This part drives and carries one wheel of a 140 kg robot. It sticks out of a gearbox. Distances run outward from the output gear's inner face.

- Gear: 0 to 14 mm, bore 17, for a 5 mm wide key.
- Two 6003 ball bearings (17 x 35 x 10): 20 to 30 and 53 to 63 mm, with a loose spacer between their inner rings.
- A loose sleeve for the oil seal: 63 to 73 mm.
- Aluminium wheel hub: 73 to 97 mm, bore 17, for a 5 mm wide key. A washer and an M6 screw draw it on.
- The tread's middle is at 73 mm.
- The motor's shaft, in line, ends 4 mm before the datum.
- Wheel load: up to 1,650 N on a door sill. Torque: 9 N m lasting, 27 N m peak, both ways.
- The gear end runs in grease.
- 600 a year.

Everything on this shaft has a 17 mm bore, so it is one plain diameter with a single collar, turned from quenched and tempered 42CrMo4. The collar, 22 mm across and 6 mm long, fills the space between gear and inner bearing. The end screw clamps hub, sleeve, bearings and spacer against it in one stack. For that the shaft ends 0.5 mm inside the hub's face.

The bearing seats are 17.005 mm, a light press. Gear and hub seats are 16.98 mm, so both slide on. A circlip groove keeps the gear against the collar.

On a sill, 1,650 N acts 15 mm outside the outer bearing's middle: 25 N m, or 51 MPa in 17 mm of steel. The peak torque loads the keys with 3.2 kN. The gear has room for a 12 mm key. The hub gets a 20 mm one, because aluminium bears less: 106 MPa on its keyway's side.

CAD program (build123d, mm):

```python
"""Axle. z runs outward along it; the output gear's inner face lies at z = 149."""

from build123d import *

LOW = (Align.CENTER, Align.CENTER, Align.MIN)
HIGH = (Align.CENTER, Align.CENTER, Align.MAX)
PITCH = {3: 0.5, 4: 0.7, 5: 0.8, 6: 1, 8: 1.25, 12: 1.75}
TAP_DRILL = {3: 2.5, 4: 3.3, 5: 4.2, 6: 5, 8: 6.8, 12: 10.2}
RUN_OUT = 2  # pitches that a blind hole is drilled past its thread
AXLE_BEARING, LAY_BEARING = (17, 35, 10), (8, 22, 7)  # 6003 and 608: bore, outside, width
AXLE_JOURNAL, LAY_JOURNAL = [bore + 0.005 for bore, _, _ in (AXLE_BEARING, LAY_BEARING)]  # about k5
BEARING_Z = (169, 202)
AXLE_GROOVE = (16.2, 1.1)
SEAL = (22, 32, 7)  # DIN 3760
OUTPUT_Z = 149
OUTPUT_W = 14
AXLE_D, AXLE_ENDS, AXLE_THREAD = AXLE_BEARING[0], (146, 245.5), 15
AXLE_KEYS = [(156, 5, 12), (234, 5, 20)]
KEY_DEPTH = {2: (1.2, 1), 4: (2.5, 1.8), 5: (3, 2.3)}  # in the shaft, in the hub
SLIP, LEAD_IN = 0.02, 0.5  # play of gear and wheel hub on the shaft; chamfers


def holes(places, d, plane=Plane.XY, depth=None):
    """Round holes square to a plane: right through, or depth deep from it."""
    with Locations(*[plane.location * Pos(place) for place in places]):
        Cylinder(d / 2, depth or 4000, align=HIGH if depth else Align.CENTER, mode=Mode.SUBTRACT)


def blind_threads(places, size, plane, depth):
    holes(places, size, plane, depth)
    holes(places, TAP_DRILL[size], plane, depth + RUN_OUT * PITCH[size])


def rod(d, z0, z1, at=(0, 0), mode=Mode.ADD):
    with Locations((*at, z0)):
        Cylinder(d / 2, z1 - z0, align=LOW, mode=mode)


def ring(bore, d, height, edge=0.0):
    with BuildPart() as tube:
        rod(d, 0, height)
        holes([(0, 0)], bore)
        if edge:
            chamfer(tube.edges().filter_by(GeomType.CIRCLE), edge)
    return tube.part


def key_seat(d, z, width):
    """The floor of a shaft's keyway, which faces +x."""
    return Plane((d / 2 - KEY_DEPTH[width][0], 0, z), (0, 0, 1), (1, 0, 0))


def parallel_key(width, length):
    with BuildPart() as key:
        with BuildSketch():
            SlotOverall(length, width)
        extrude(amount=width)
    return key.part


with BuildPart() as axle:
    rod(AXLE_D - SLIP, *AXLE_ENDS)
    chamfer(axle.edges().filter_by(GeomType.CIRCLE), LEAD_IN)
    rod(AXLE_JOURNAL, BEARING_Z[0], BEARING_Z[1] + AXLE_BEARING[2])
    rod(SEAL[0], OUTPUT_Z + OUTPUT_W, BEARING_Z[0])
    with Locations((0, 0, OUTPUT_Z - AXLE_GROOVE[1])):
        add(ring(AXLE_GROOVE[0], AXLE_D + 1, AXLE_GROOVE[1]), mode=Mode.SUBTRACT)
    for z, width, length in AXLE_KEYS:
        add(key_seat(AXLE_D, z, width) * parallel_key(width, length), mode=Mode.SUBTRACT)
    blind_threads([(0, 0)], 6, Plane.XY.offset(AXLE_ENDS[1]), AXLE_THREAD)

result = axle.part
```
